A robot arm stands in the middle of a vehicle's welded frame. This part carries it. Datum: the arm's vertical axis, at the level of the frame's top.

1. Fill the opening between 40 mm square rails, whose inner faces lie at x ±235 and y ±110. Join the rails permanently; stay level with their tops.
2. Take the arm's foot, 190 mm across: four M8 at 45° and two 8 mm dowels at 30° and 210°, all on a 170 mm circle. The screws reach 14 mm past the foot's stack.
3. The foot needs a flat seat after the frame is complete.
4. Pass a 28 mm cable plug on the axis, with finger room.
5. Hold the deck, which lies on top, with ten M5 screws: x ±176 and ±214 at y ±18, and x 197.5 and −192.5 at y 0.
6. Let a screwdriver through to screws below at x 205, y ±82.
7. Carry an overturning moment of 540 N m.
8. Make 60 a year.

The rails fix the outline at 470 × 220 mm, so thickness is the main choice. I use S235 plate, which welds to the frame, laser cut at 15 mm.

A circle of 200 mm is faced 0.5 mm deep once the frame is welded, because welding pulls the plate out of flat. That leaves 14.5 mm, enough for the 14 mm of M8 thread. Half the overturning moment bends the plate on either side of the foot. Across the central bore the stress is 270,000 / (170 × 14.5² / 6) = 45 MPa, well under the 235 MPa yield.

The central bore is 50 mm, which leaves 11 mm round the plug. Two 16 mm holes admit the screwdriver. The M8 threads and dowel holes are cut after facing, so they stand square to the finished seat.

The model, in build123d:

```python
"""Bridge. Its underside is z = 0; the frame's top, the brief's datum, is z = 15."""

import math
from functools import cache
from build123d import *

class Sizes:
    """A named set of sizes."""

    def __init__(self, **sizes):
        self.__dict__.update(sizes)


DOWEL_PRESS = 0.02
SHOULDER_HEIGHT = 127.3
SEAM = 2  # between a housing and the link that it turns
WIDE = Sizes(name="Large", d=150, bore=140, depth=12, rim=8, n=20, m=4, screw=12, inset=6, band=11, stretch=1.8)
GEAR_32 = Sizes(size=32, d=147, length=65.5, flange=11, pcd=132, n=12, m=5, screw=25, body=115, depth=32.5, rise=25, bore=36, shaft=44, out_d=97, out_pcd=72, out_n=12, out_m=5, out_screw=16,
                in_d=54, in_pcd=45, in_m=4, in_screw=20, in_well=8, rated=137, peak=333, momentary=647, tilting=580, grams=(3060, 900, 400))
SHAFT_PROUD = 1
MOTOR_115 = Sizes(d=115, stack=25, coil=6.5, gap_d=87, bore=72, rim=2.8, slots=24, poles=28, lead=2.6, torque=4.3, rpm=2000, grams=(549, 370, 367))
MAGNET_OVER = 2
COIL_ROOM = (2, 1.5)
ROTOR_STOP = 1.5
BIG = Sizes(name="Large", shaft=25, flats=23.4, bearing="6805", bearing_d=37, ring_d=28.8, groove=23.9, clip=(4.4, 3, 4.2), disc=(39.6, 25.5, 0.5, 1.3, 110), discs=2, facing=(44, 36), shim=35,
            tube=20, guide="6704", guide_d=27, guide_ring=22.4, star=26, spokes=6, posts=39,
            board=47, bushing=22, branch_socket=32, tube_socket=25, motor_socket=32, signal_socket=41, brake_socket=41, trunk_row=(-6, -1, 9.5), motor_row=3.5, drop=52.5, wire=3.2)
END_WALL = 8.5
SEAL = Sizes(over=1, section=4, w=4, depth=5.5, wall=0.8, press=0.2, grip=0.3)  # larger than the reducer by over; press and grip are on the diameter


class Joint(Sizes):
    """One size of joint. z runs along its axis from the branch's centre line toward the cap, x along the branch."""

    def __init__(self, **sizes):
        super().__init__(**sizes)
        gear, motor = self.gear, self.motor
        self.end_z = SEAM - self.out
        self.face_z = self.face - self.out  # the reducer's output face
        self.seat_z = self.face_z + gear.rise  # its flange
        self.shelf_z = self.seat_z + self.shell_flange  # the housing's tapped shelf
        self.input_z = self.face_z - SHAFT_PROUD + gear.length
        self.stack_z = self.seat_z + gear.depth + COIL_ROOM[0] + motor.coil
        self.hub_z = self.stack_z + motor.stack + MAGNET_OVER + ROTOR_STOP
        self.wall_z = self.stack_z + motor.stack + motor.coil + COIL_ROOM[1]
        self.back_z = self.wall_z + END_WALL
        self.skirt_bore, self.seal_d = gear.d + 0.6, gear.d + SEAL.over
        self.collar_d = self.seal_d - 2 * SEAL.section
        self.thread = gear.screw - gear.flange - self.shell_flange + 1
        self.shelf_t = self.thread + 3
        self.lead_r = (motor.d / 2 - motor.rim + motor.gap_d / 2 + 1.3) / 2  # the middle of the coils


LARGE = Joint(name="Large", d=152, wall=4, out=86, reach=90, blend=3, rim=78.5, slope=19, top=91, crown=12, screws=(45, 135, 225, 315), branch=WIDE, output=WIDE,
              gear=GEAR_32, motor=MOTOR_115, rear=BIG, face=6, shell_flange=4, sleeve=121, shell=121, lead_hole=14)
FOOT = Sizes(d=190, flats=166, flange=8, h=SHOULDER_HEIGHT - LARGE.out, pcd=170, hole=8.5, dowel=8, dowel_play=0.02, slot=10, dowel_angle=30, room=134, floor=6, gland_z=19.5)
SKIN = 2
DECK = Sizes(z=430, t=4, front=-590, rear=575, lip_z=373, corner=8, plug=(458, 145), plug_d=25, group_x=195, group=(38, 36), pin_x=12)
WAIST_Z = 200
TUBE = 40
MID_POST_X = 255
BRIDGE = Sizes(l=2 * MID_POST_X - TUBE, w=220, t=15, bore=50, seat=200, faced=0.5, access=16)
PLATE = Sizes(x=397, l=234, w=640, z=WAIST_Z + 10, feet=(214, 620), middle=28, flange=20)
EAR = 14
UNITS = {
    "Arm controller": Sizes(size=(200, 230, 110), at=[(397, 172)], screws=4, grams=6000, sold="arm controller, 48 V DC, 1 kW peak, with separate logic supply, safety inputs and safe home output"),
    "Vehicle computer": Sizes(size=(100, 150, 60), at=[(345, -130)], screws=2, grams=1600, sold="fanless vehicle computer 24 V 40 W, CAN, Ethernet, wireless"),
    "Safety controller": Sizes(size=(90, 90, 100), at=[(460, -100)], screws=2, grams=700, sold="two-channel safety controller 24 V 8 W, with speed monitoring and field selection"),
    "Converter": Sizes(size=(90, 100, 45), at=[(460, -230)], screws=2, grams=900, sold="DC converter 48 V to 24 V 10 A, fused"),
    "Contactor": Sizes(size=(46, 50, 70), at=[(325, -266), (380, -266), (192, 158, 90)], screws=2, grams=450, sold="DC contactor 48 V 100 A with auxiliary contact, coil 24 V"),
    "Wheel drive": Sizes(size=(90, 110, 40), at=[(28, -205, 90), (28, 205, 90)], screws=2, grams=750, sold="servo drive 48 V 15 A, 45 A peak, logic supply 24 V, brake output with release input, safe torque off and safe speed"),
    "Main fuse": Sizes(size=(40, 70, 35), at=[(173, -270)], screws=2, grams=150, sold="bolt-down fuse 58 V 80 A in its holder"),
    "Control fuses": Sizes(size=(40, 40, 35), at=[(173, -185)], screws=2, grams=80, sold="fuse block 58 V with two fuses, 7.5 A and 3 A"),
    "Busbar block": Sizes(size=(80, 110, 45), at=[(195, 253)], screws=2, grams=500, sold="two-pole distribution block 125 A with branch fuses"),
    "Brake chopper": Sizes(size=(90, 150, 50), at=[(205, 0)], screws=2, grams=900, sold="braking chopper 48 V with its resistor of 1.5 ohm, cuts in at 57 V, 2 kW peak, with thermal cut-out"),
    "Precharge relay": Sizes(size=(40, 60, 40), at=[(215, -195)], screws=2, grams=150, sold="precharge relay 48 V with its resistor of 22 ohm, coil 24 V"),
    "Backup supply": Sizes(size=(80, 150, 70), at=[(-474, -225)], screws=2, grams=1700, sold="DC backup supply 24 V 5 A with its own protected cells of 1.2 Ah and thermistor"),
    "Brake relay": Sizes(size=(40, 60, 50), at=[(-470, -75)], screws=2, grams=100, sold="two-pole relay 24 V 6 A with blocking diodes"),
    "Signal terminal": Sizes(size=(100, 40, 35), at=[(-465, 75), (400, 0)], screws=2, grams=250, sold="sensor and signal distributor 24 V, ten keyed sockets"),
}
DOWN = (Align.CENTER, Align.CENTER, Align.MAX)


def polar(r, degrees):
    return r * math.cos(math.radians(degrees)), r * math.sin(math.radians(degrees))


def ring(d, n, z=0, start=0):
    """Places on a bolt circle."""
    return [Pos(*polar(d / 2, start + k * 360 / n), z) for k in range(n)]


def grid(dx, dy, z=0):
    """Places at the corners of a rectangle."""
    return [Pos(x, y, z) for x in (-dx / 2, dx / 2) for y in (-dy / 2, dy / 2)]


def drill(places, d, depth):
    with Locations(*places):
        Cylinder(d / 2, depth, align=DOWN, mode=Mode.SUBTRACT)


def pierce(points, d):
    """Holes in a sketch."""
    with Locations(*points):
        Circle(d / 2, mode=Mode.SUBTRACT)


def foot_bolts(z):
    return ring(FOOT.pcd, 4, z, 45)


def foot_dowels(z):
    return ring(FOOT.pcd, 2, z, FOOT.dowel_angle)


def unit_place(at):
    x, y, *angle = at
    return Pos(x, y, PLATE.z + SKIN if x > MID_POST_X else WAIST_Z) * Rot(0, 0, sum(angle))


def unit_holes(unit):
    w, d, _ = unit.size
    return grid(w - 40, d + EAR) if unit.screws == 4 else [Pos(0, s * (d + EAR) / 2) for s in (-1, 1)]


def unit_screws(on_plate):
    """Where the electrics are screwed to their plate, or to the floor."""
    return [(p.X, p.Y) for unit in UNITS.values() for at in unit.at if (at[0] > MID_POST_X) == on_plate for p in ((unit_place(at) * h).position for h in unit_holes(unit))]


DECK_SCREWS = [(s * DECK.group_x + at.position.X, at.position.Y) for s in (-1, 1) for at in grid(*DECK.group)] + [(s * DECK.group_x + DECK.pin_x - DECK.group[0] / 4, 0) for s in (-1, 1)]


@cache
def make_bridge():
    with BuildPart() as bridge:
        with BuildSketch():
            RectangleRounded(BRIDGE.l, BRIDGE.w, 5)
            pierce([(0, 0)], BRIDGE.bore)
            pierce(foot_bolts(0), 8)
            pierce(foot_dowels(0), FOOT.dowel - DOWEL_PRESS)
            pierce(DECK_SCREWS, 5)
            pierce([(x, y) for x, y in unit_screws(False) if abs(x) < BRIDGE.l / 2 and abs(y) < BRIDGE.w / 2], BRIDGE.access)  # for a driver, over the brake chopper's screws
        extrude(amount=BRIDGE.t)
        drill([Pos(0, 0, BRIDGE.t)], BRIDGE.seat, BRIDGE.faced)
    return bridge.part


result = make_bridge()
```
